A robot's gripper has two fingers that close in parallel on objects up to 40 mm wide. One design should serve both sides. Six a year.

Datum: the pin of the driving crank, x forward.

- A second pin, of the guiding link, is 20 mm forward and 7.4 mm toward the gripper's centreline. Both pins are M3 screws that enter from one face, and crank and link lie on that face.
- Shut, the centreline is 13 mm from the crank's pin. The gripping faces must meet there.
- Each gripping face is a rubber pad, 2 mm thick, glued on.
- Shut, the gripper's base ends 5.6 mm behind the crank's pin.
- Play in the pins lets the tips splay by about half a degree.
- Load: the servo stalls at 0.54 N m on a 30 mm crank, which stands 2° from straight ahead when shut and 60° when fully open. If one tip jams, it takes 18 N shut and 0.54 / (0.03 x cos 60°) = 36 N fully open.
- Weight at the arm's end must stay low.

Two pivots, a swept arm and a slightly turned jaw in one light piece ask for printing, and PA12 powder needs no supports. The finger is symmetric about its mid-plane, 10 mm thick, so turned over it fits the other side. Its two 4 mm holes take threaded inserts from whichever face is on top.

The tip is 61.5 mm from the crank's pin. The jaw is a plate 21 mm long, 15 mm high and only 2.5 mm thick, set back 2 mm for the rubber. It is toed in by 1°, more than the pins' play, so the tips still meet first under load.

Behind the plate runs a rib 5 mm wide. Where the jaw begins, rib and plate are 7.4 mm deep. With 36 N at the tip, 756 N mm over 5 x 7.4² / 6 = 46 mm³ is about 16.5 MPa, roughly a third of the 48 MPa or so that printed PA12 carries.

The part in FreeCAD (millimetres):

```python
"""Finger. The left finger, about its crank pin; turned over, it is the right one."""

import math
import FreeCAD as App
import Part
from FreeCAD import Vector

M3_INSERT = 4
GRIP_MODULE = 1
GRIP_TEETH = 24
GRIP_X = 32
GRIP_CRANK = 30
GRIP_SHUT = 2
GRIP_Y = GRIP_MODULE * GRIP_TEETH / 2
IDLE_X = 52
IDLE_Y = 4.6
EYE_R = 4.2
FINGER_LENGTH = 61.5
FINGER_H = 10
PAD_H = 15
PAD_LENGTH = 21
PAD_T = 2
PAD_STEM = 31
PAD_TOE = 1
JAW_T, JAW_RIB = 2.5, 5                             # the plate behind the pad, and the rib along its back
PAD_Y = -GRIP_Y - GRIP_CRANK * math.sin(math.radians(GRIP_SHUT))


def sin(degrees):
    return math.sin(math.radians(degrees))


def cos(degrees):
    return math.cos(math.radians(degrees))


def rods(points, d, length):
    """Cylinders that start at the points and run along z."""
    return [Part.makeCylinder(d / 2, length, Vector(*p)) for p in points]


def outline(points, corner=0):
    """A face from its corners; a third number is that corner's own radius."""
    corners = [Vector(p[0], p[1], 0) for p in points]
    ends, arcs = [], []
    for i, p in enumerate(corners):
        radius = points[i][2] if len(points[i]) > 2 else corner
        if not radius:
            ends.append((p, p))
            arcs.append(None)
            continue
        u = (corners[i - 1] - p).normalize()
        v = (corners[(i + 1) % len(corners)] - p).normalize()
        half = u.getAngle(v) / 2
        reach = radius / math.tan(half)
        start, end = p + u * reach, p + v * reach
        middle = p + (u + v).normalize() * (radius / math.sin(half) - radius)
        ends.append((start, end))
        arcs.append(Part.Arc(start, middle, end).toShape())
    edges = []
    for i, arc in enumerate(arcs):
        if arc:
            edges.append(arc)
        edges.append(Part.LineSegment(ends[i][1], ends[(i + 1) % len(ends)][0]).toShape())
    return Part.Face(Part.Wire(edges))


def oblong(xs, ys, corner):
    return outline([(xs[0], ys[0]), (xs[1], ys[0]), (xs[1], ys[1]), (xs[0], ys[1])], corner)


def along_z(face, z0, z1):
    return face.translated(Vector(0, 0, z0)).extrude(Vector(0, 0, z1 - z0))


PAD_PLANE = App.Placement(
    Vector(FINGER_LENGTH, PAD_Y + PAD_T, 0),
    App.Rotation(Vector(cos(PAD_TOE), -sin(PAD_TOE), 0), Vector(0, 0, 1), Vector(-sin(PAD_TOE), -cos(PAD_TOE), 0), "ZXY"),
)


def pad_spade():
    return outline([(-PAD_LENGTH, -PAD_H / 2, 2), (0, -PAD_H / 2, 7), (0, PAD_H / 2, 7), (-PAD_LENGTH, PAD_H / 2, 2)])


eye, pad_x = (IDLE_X - GRIP_X, IDLE_Y - GRIP_Y), FINGER_LENGTH - PAD_LENGTH
face = lambda x: (x, PAD_Y + PAD_T + (FINGER_LENGTH - x) * sin(PAD_TOE) / cos(PAD_TOE))
pins = [(0, 0, -FINGER_H / 2), (*eye, -FINGER_H / 2)]

plan = outline([(-1, -4.1), (eye[0] - 2, eye[1] - 3.8), face(eye[0] + 5), face(FINGER_LENGTH - 3), (FINGER_LENGTH - 3, PAD_Y + 6, 3), (pad_x - 6, PAD_Y + 11, 12), (1, 4.1)])
finger = along_z(plan, -FINGER_H / 2, FINGER_H / 2)
finger = finger.multiFuse(rods(pins, 2 * (EYE_R + 0.1), FINGER_H)).removeSplitter()

jaw = along_z(pad_spade(), -JAW_T, 0).transformed(PAD_PLANE.toMatrix())
finger = finger.fuse(jaw).removeSplitter()

for s in (-1, 1):
    beside_rib = oblong((-PAD_STEM, JAW_RIB), (s * JAW_RIB / 2, s * PAD_H), 2)
    finger = finger.cut(along_z(beside_rib, -JAW_T - PAD_H, -JAW_T).transformed(PAD_PLANE.toMatrix()))

for hole in rods(pins, M3_INSERT, FINGER_H):
    finger = finger.cut(hole)

result = finger.removeSplitter()
Part.show(result)
```
